The buyer wants a bright silver line along the left front of the mower's shell, where the hood meets the black skirt. This part is that line. Datum: ground under the rear axle; x forward, y left, z up, mm.

The skirt's side is at y 156 as far as x 280, then slants to (360, 83). Its top edge falls from z 119 at x 143 to 107 at x 280 and about 104 at the nose. The hood comes down to 2 mm above that edge. Three towers of the skirt, about 14 mm thick, stand at (185, 139), (262, 139) and (336, 79). A lip of the skirt carries the line on across the nose from y 76.

The line stands about 4 mm proud of the skirt. So besides brushing twigs it takes the first knock when the mower, 8 kg at 0.3 m/s, bumps into something with its front corner. It must not rattle, and no fastener may show. 30,000 a year.

Looks and a firm seat matter most here. In a bump the skirt backs the face, so the strip is only squeezed, though knocks will mark the paint. ABS takes paint well, so the strip is injection moulded in ABS and painted silver.

A 1.7 mm layer lies on the skirt's top edge in the 2 mm gap under the hood, which traps it. No screw or clip is needed. Two eyes with 14.6 mm holes fit round the first two towers and fix the strip lengthways and sideways. It passes the third tower about 3.7 mm clear, so the program's cut there removes nothing.

The hood stops on the towers, and the eyes have about 0.5 mm of play. If the layer were just as thick as the gap, nothing would press on the strip: moulding scatter of 0.1 or 0.2 mm could leave it loose, and then it would rattle. So the layer is 0.3 mm thinner than the gap and has pointed crush ribs 0.6 mm high under the hood's edge, one level with each tower. With 0.2 mm of scatter either way the ribs have a gap of 0.1 to 0.5 mm, so they are always squeezed and the hood still reaches its towers. At the third tower the hood's edge hangs about 1.4 mm out past the skirt. The rib there ends at y 104, over the skirt, so that the hood doesn't tip the strip.

The top of the skirt's lip is level with the hood's edge. The skirt's designer is asked to lower it by 0.3 mm, so that it doesn't hold the hood off the towers and the line runs on without a step.

The visible face laps down over the skirt's edge as a chamfer. It is about 17 mm high at the rear and 8 mm at the corner, so the line tapers toward the nose. At the front it ends 0.6 mm before the skirt's lip at the lower edge and 0.8 mm at the top.

Both ends lean 3 degrees, because the mould's halves shut along them.

The model, in build123d:

```python
"""Left strip."""

import functools
import math
from build123d import *

DRAFT = 1  # degrees, walls
RIB_DRAFT = 0.6  # degrees, ribs, bosses and bores
SHUT_OFF = 3  # degrees, edges along which the halves of a mould shut on each other
SEAM_GAP = 0.5
SKIRT_Z = 105  # the level at which its outline is given
SKIRT_PLAN = [(-163, 95), (-110, 156), (280, 156), (360, 83)]
SKIRT_BLENDS = (25, 6, 40, 22)
SEAM = [(-175, 150), (-109, 150), (-52, 204), (53, 204), (85, 181), (143, 119), (280, 107), (375, 103)]  # its top, seen from the side
HOOD_SCREWS = [(185, 139, 148), (262, 139, 136), (336, 79, 124)]  # x, y, top of the tower
TOWER_D = 14
STRIP_THICK = 2
STRIP_PLAN = [(100, 158.5), (281, 158.5), (364.5, 83)]
STRIP_HEM = [(100, 107), (275, 101), (345, 100), (375, 100.6)]
STRIP_X = (106, 363)
STRIP_END_Y = 76
STRIP_LEAN = 9
HOOD_PLAY = 0.3  # the layer is so much thinner than the gap under the hood, which is STRIP_THICK
CRUSH_RIBS, CRUSH_RIB_H = [(185, 149), (262, 149), (336, 100)], 0.6  # x and inner end of each, level with the towers


def slope(degrees):
    return math.tan(math.radians(degrees))


def level(line, x):
    """The height of a broken line at x."""
    (x0, z0), (x1, z1) = next((s for s in zip(line, line[1:]) if x <= s[1][0]), line[-2:])
    return z0 + (z1 - z0) * (x - x0) / (x1 - x0)


def grown(points, by):
    """A counter-clockwise polygon with its sides moved outward."""
    corners = [Vector(p) for p in points]
    normals = [(b - a).normalized().cross(Vector(0, 0, 1)) for a, b in zip(corners, corners[1:] + corners[:1])]
    return [tuple(p + (m + n) * (by / (1 + m.dot(n))))[:2] for p, m, n in zip(corners, normals[-1:] + normals, normals)]


def outline(points, by=0, radius=0):
    """A polygon, moved outward by `by`, with round corners that stay concentric."""
    corners = [Vector(p) for p in grown(points, by)]
    radii = radius if isinstance(radius, (list, tuple)) else [radius] * len(corners)
    arcs = []
    for a, b, c, r in zip(corners[-1:] + corners, corners, corners[1:] + corners[:1], radii):
        back, on = (a - b).normalized(), (c - b).normalized()
        r = r and r + (by if on.cross(back).Z > 0 else -by)
        half = math.radians(back.get_angle(on) / 2)
        reach = r / math.tan(half)
        arcs.append((b + back * reach, r and b + (back + on).normalized() * (r / math.sin(half) - r), b + on * reach))
    edges = []
    for (start, middle, end), following in zip(arcs, arcs[1:] + arcs[:1]):
        edges += [Edge.make_three_point_arc(start, middle, end)] if isinstance(middle, Vector) else []
        edges.append(Edge.make_line(end, following[0]))
    return Wire(edges)


def block(points, z0, z1, by=0, lean=DRAFT, radius=0, on=Plane.XY):
    """An outline drawn from z0 to z1; its sides lean in on the way."""
    steps = (z0, by), (z1, by - abs(z1 - z0) * slope(lean))
    return Solid.make_loft([outline(points, b, radius).moved(on.offset(z).location) for z, b in steps], ruled=True)


def peg(at, z0, z1, d, lean=RIB_DRAFT, on=Plane.XY):
    """A boss or a cored hole, d across at z0 and drafted toward z1."""
    base = Plane(on.from_local_coords((at[0], at[1], z0)), x_dir=on.x_dir, z_dir=on.z_dir * math.copysign(1, z1 - z0))
    h = abs(z1 - z0)
    return Solid.make_cone(d / 2, d / 2 - h * slope(lean), h, base) if lean else Solid.make_cylinder(d / 2, h, base)


def bore(at, z0, z1, d, on=Plane.XY):
    return peg(at, z0, z1, d, 0, on)


def across(points, y0=-200, y1=200):
    """A side view (x, z) drawn through the width."""
    return Solid.extrude(Face(Wire.make_polygon([(x, y0, z) for x, z in points])), (0, y1 - y0, 0))


def under(line, by=0):
    """All that lies below a side view's broken line, or `by` above it."""
    return across(grown([(line[0][0], -20), (line[-1][0], -20), *line[::-1]], by))


def facet(a, b, c):
    """The plane through three corners, facing up."""
    normal = (Vector(b) - Vector(a)).cross(Vector(c) - Vector(a))
    return Plane(a, z_dir=normal if normal.Z > 0 else -normal)


def side_wall(a, b, z, lean):
    """The plane over the stretch a to b of a left half outline, leaning in as it rises."""
    out = Vector(0, 0, 1).cross(Vector(b[:2]) - Vector(a[:2])).normalized()
    return Plane((a[0], a[1], z), z_dir=out + Vector(0, 0, slope(lean)))


def walls(half, z, leans):
    """Rear wall, side walls and front wall of an outline."""
    line = [(half[0][0], 0), *half, (half[-1][0], 0)]
    return [side_wall(a, b, z, lean) for a, b, lean in zip(line, line[1:], leans)]


def lying(plane, edge):
    return all(abs(plane.to_local_coords(Vector(p.X, abs(p.Y), p.Z)).Z) < 0.01 or abs(plane.to_local_coords(Vector(p.X, -abs(p.Y), p.Z)).Z) < 0.01 for p in (edge @ 0, edge @ 0.5, edge @ 1))


def faceted(planes, inset=0, blends=(), z=(30, 240)):
    """The body inside these planes and their mirror images. blends: (plane, plane, radius) for the edges that are rounded."""
    body = Solid.make_box(600, 400, z[1] - z[0], Plane((-200, -200, z[0])))
    planes = [p.offset(-inset) for p in planes]
    for p in planes:
        for side in (1, -1) if abs(p.z_dir.Y) > 1e-6 else (1,):
            body = body.split(Plane((p.origin.X, side * p.origin.Y, p.origin.Z), z_dir=(p.z_dir.X, side * p.z_dir.Y, p.z_dir.Z)), Keep.BOTTOM)
    for i, j, radius in blends:
        body = body.fillet(radius - inset, [e for e in body.edges() if lying(planes[i], e) and lying(planes[j], e)])
    return body


def ridges(body, where, inside=False):
    """The outside edges, or the inside corners, whose middle passes where(x, |y|, z)."""
    sides, found = {}, []
    for face in body.faces():
        for edge in face.edges():
            sides.setdefault(edge, []).append(face)
    for edge, faces in sides.items():
        p = edge @ 0.5
        if len(faces) == 2 and where(p.X, abs(p.Y), p.Z):
            a, b = (f.normal_at(p) for f in faces)
            if a.get_angle(b) > 15 and body.is_inside(p + (a - b).normalized() * 0.3) == inside:
                found.append(edge)
    return found


@functools.cache
def skirt_walls(inset=0):
    return faceted(walls(SKIRT_PLAN, SKIRT_Z, [DRAFT] * 5), inset, [(k, k + 1, r) for k, r in enumerate(SKIRT_BLENDS)])


@functools.cache
def skirt_body(inset=0):
    return skirt_walls(inset) & under(SEAM, -inset)


@functools.cache
def skirt_outside():
    """Its top edge is rounded where the strips cover it."""
    return skirt_body().fillet(STRIP_THICK / 2, ridges(skirt_body(), lambda x, y, z: x > SEAM[5][0] + 1 and z > STRIP_HEM[-1][1] and (y > STRIP_END_Y or x > SKIRT_PLAN[-1][0] - 1)))


def strip_top():
    return [(x, level(SEAM[5:], x) + STRIP_THICK) for x in (STRIP_X[0] - 10, SEAM[6][0], SEAM[7][0])]


@functools.cache
def strip_body():
    """The bright chamfer round the front of the skirt."""
    planes = walls(STRIP_PLAN, level(SEAM, STRIP_PLAN[1][0]) + STRIP_THICK, [0] + [STRIP_LEAN] * 3)
    top = strip_top()
    planes[1] = facet((STRIP_X[0], STRIP_PLAN[0][1] - 1, level(top, STRIP_X[0])), (*STRIP_PLAN[1], top[1][1]), (STRIP_X[0], STRIP_PLAN[0][1] + 2, STRIP_HEM[0][1]))
    return (faceted(planes, 0, [(1, 2, SKIRT_BLENDS[2]), (2, 3, SKIRT_BLENDS[3])], z=(90, 130)) & under(top, -HOOD_PLAY)) - under(STRIP_HEM)


def strip_plan(points):
    """Its ends lean, since the mould shuts beside them."""
    return block(points, STRIP_HEM[2][1] - 1, 130, lean=SHUT_OFF)


tabs = HOOD_SCREWS[:2]
plan = [(STRIP_X[0], 147), (276, 147), (354, STRIP_END_Y + SEAM_GAP), (375, STRIP_END_Y + SEAM_GAP), (375, 170), (STRIP_X[0], 170)]
with BuildPart() as strip:
    add(strip_plan(plan))
    add([bore(t, 95, 130, TOWER_D + 7) for t in tabs])  # eyes round the skirt's towers
    add(strip_body(), mode=Mode.INTERSECT)
    add([skirt_outside(), *(bore(t, 95, 130, TOWER_D + 0.6) for t in tabs)], mode=Mode.SUBTRACT)
    add(bore(HOOD_SCREWS[2], 95, 130, TOWER_D + 0.6), mode=Mode.SUBTRACT)
    # Pointed ribs that the hood's edge crushes, so that the strip can't rattle
    add([across([(x - 0.75, z - 0.3), (x + 0.75, z - 0.3), (x, z + CRUSH_RIB_H)], y, y + 4) for x, y in CRUSH_RIBS for z in [level(strip_top(), x) - HOOD_PLAY]])

result = strip.part
```
